In a painting robot's wrist a pinion stands well ahead of the plate that should support it, and this part, 200 a year, must carry its bearings out to it. Counting forward from the joint between forearm and back plate, the plate has a 28.5 mm recess 3 mm deep and then a 25 mm bore up to 20 mm, beyond which a 26 mm bore leads to the pinion's teeth at 53 to 68 mm; rearward a 26 mm hole leads to the drive shaft's end at −31.1 mm. The pinion's 15 mm journal turns in two needle bearings (21 mm outside, 16 mm long) with a 1 mm thrust washer at each end, and its teeth push sideways with up to 2.4 kN.

The nearer a bearing stands to the teeth, the less the pinion tilts, so the sleeve fills all the length there is: 84.1 mm between teeth and shaft, less two washers and 0.2 mm of play, makes 81.9 mm.

Outside it is 25 mm, inside 20.97 mm, which presses the 21 mm bearing rings and leaves a 2 mm wall. The front bearing takes about 3.0 kN, 24 mm ahead of the plate. That bends the sleeve by some 90 MPa, which is easy for C45 and too much to ask of aluminium at this wall under repeated load.

A collar, 28 mm wide and 2.9 mm thick, lies in the plate's recess and is shut in by the forearm, so no screw or ring is needed. Ahead of it the outside is 25.03 mm for a press fit in the plate. Turning and one reamed bore finish the piece.

CAD program (FreeCAD, mm):

```python
"""Roll pinion sleeve. Its collar is shut in between the back plate and the forearm, whose joint lies at z = -138; z points forward, to the pinion's teeth."""

import FreeCAD as App
import Part
from FreeCAD import Vector

PRESS = 0.03
TIP_X = 884
WRIST_X = 1022
WRIST_FACES = {4: 14, 5: 18, 6: 10}
WRIST_GEAR_Z = {4: -84, 5: -103, 6: -121}
QUILL_D, QUILL_BACK, QUILL_COLLAR, PINION_BEARING, PINION_WASHER = 25, -168, (28, 3), (15, 21, 16), (15.1, 24, 1)  # a sleeve with two HK 1516 reaches up to each pinion's teeth

BACK_PLATE_Z = TIP_X - WRIST_X
PINION_FACES = {n: (z - 1, z + WRIST_FACES[n]) for n, z in WRIST_GEAR_Z.items()}
QUILL_FRONTS = {n: start - PINION_WASHER[2] - 0.1 for n, (start, _) in PINION_FACES.items()}
axis = 4

d, width = QUILL_COLLAR
lead = 0.4
front = QUILL_FRONTS[axis]
collar_back, collar_front = BACK_PLATE_Z + 0.1, BACK_PLATE_Z + width
r_bore = (PINION_BEARING[1] - PRESS) / 2
r_back = QUILL_D / 2
r_collar = d / 2
r_front = (QUILL_D + PRESS) / 2

# The face that is revolved, as corners (radius, z). Square outer corners get a lead-in.
corners = [
    (r_bore + lead, QUILL_BACK),
    (r_back - lead, QUILL_BACK),
    (r_back, QUILL_BACK + lead),
    (r_back, collar_back),
    (r_collar - lead, collar_back),
    (r_collar, collar_back + lead),
    (r_collar, collar_front - lead),
    (r_collar - lead, collar_front),
    (r_front, collar_front),
    (r_front, front - lead),
    (r_front - lead, front),
    (r_bore + lead, front),
    (r_bore, front - lead),
    (r_bore, QUILL_BACK + lead),
]
points = [Vector(r, 0, z) for r, z in corners]
half_section = Part.Face(Part.makePolygon(points + points[:1]))

result = half_section.revolve(Vector(0, 0, 0), Vector(0, 0, 1), 360)
Part.show(result)
```
